Behind a window in a robot's steel wall sits an ultrasonic ranger, or just two empty ring mounts. Design the plate that holds them. Datum: the window's centre, y up.

- The window is 23.5 mm wide and 45.5 high. The wall has M2.5 threads at x = ±15.3, y = 0, and screws come from inside.
- The flat inside face is 38 mm wide. Floor and lid are 27 mm below and 25 mm above the centre.
- Two soft rings hold the ranger's cans at y = ±11.5. Each ring plugs into a 19 mm round hole and snaps behind a plate 2 mm thick.
- The ranger weighs 8 g, and the rings are pushed in by hand.
- The plate shows through the window and must close it.
- Students may change it; 3,000 a year.

The load is next to nothing, so looks, the rings' fit and easy replacement decide. Black acrylic sheet of 2 mm suits the rings' snap and needs no paint, and a laser cuts outline and holes in one go.

The plate is 37 x 49 mm with 2 mm corners. It overlaps the window by 6.75 mm at the sides, where the screws are, and by 1.75 mm at top and bottom. It still fits the flat of the wall with 0.5 mm to spare on each side.

The two 19 mm holes leave a 4 mm web between them and 3.5 mm above and below. These places only have to stand the push of a soft ring. The screw holes are 2.9 mm, which lets M2.5 screws find their threads without pressing sideways on the acrylic. That matters, since only 1.75 mm is left between each hole and the plate's edge.

The model, in CadQuery:

```python
"""Sensor carrier."""

import cadquery as cq

M2_5_CLEAR = 2.9
INSERT_SCREW_PITCH = 30.6  # M2.5, tapped four turns deep in the wall itself
INSERT_W, INSERT_H, INSERT_T, INSERT_CORNER_R = 37, 49, 2, 2
PORT_PITCH = 23
SENSOR_SEAT_D = 19


def insert_sketch():
    """The blank of every plate that is screwed behind a window."""
    return (
        cq.Sketch()
        .rect(INSERT_W, INSERT_H)
        .vertices()
        .fillet(INSERT_CORNER_R)
        .reset()
        .push([(-INSERT_SCREW_PITCH / 2, 0), (INSERT_SCREW_PITCH / 2, 0)])
        .circle(M2_5_CLEAR / 2, mode="s")
        .reset()
    )


carrier = (
    cq.Workplane("XY")
    .placeSketch(insert_sketch())
    .extrude(INSERT_T)
    .faces(">Z")
    .workplane(origin=(0, 0, INSERT_T))
    .pushPoints([(0, -PORT_PITCH / 2), (0, PORT_PITCH / 2)])
    .hole(SENSOR_SEAT_D)
)

result = carrier
```
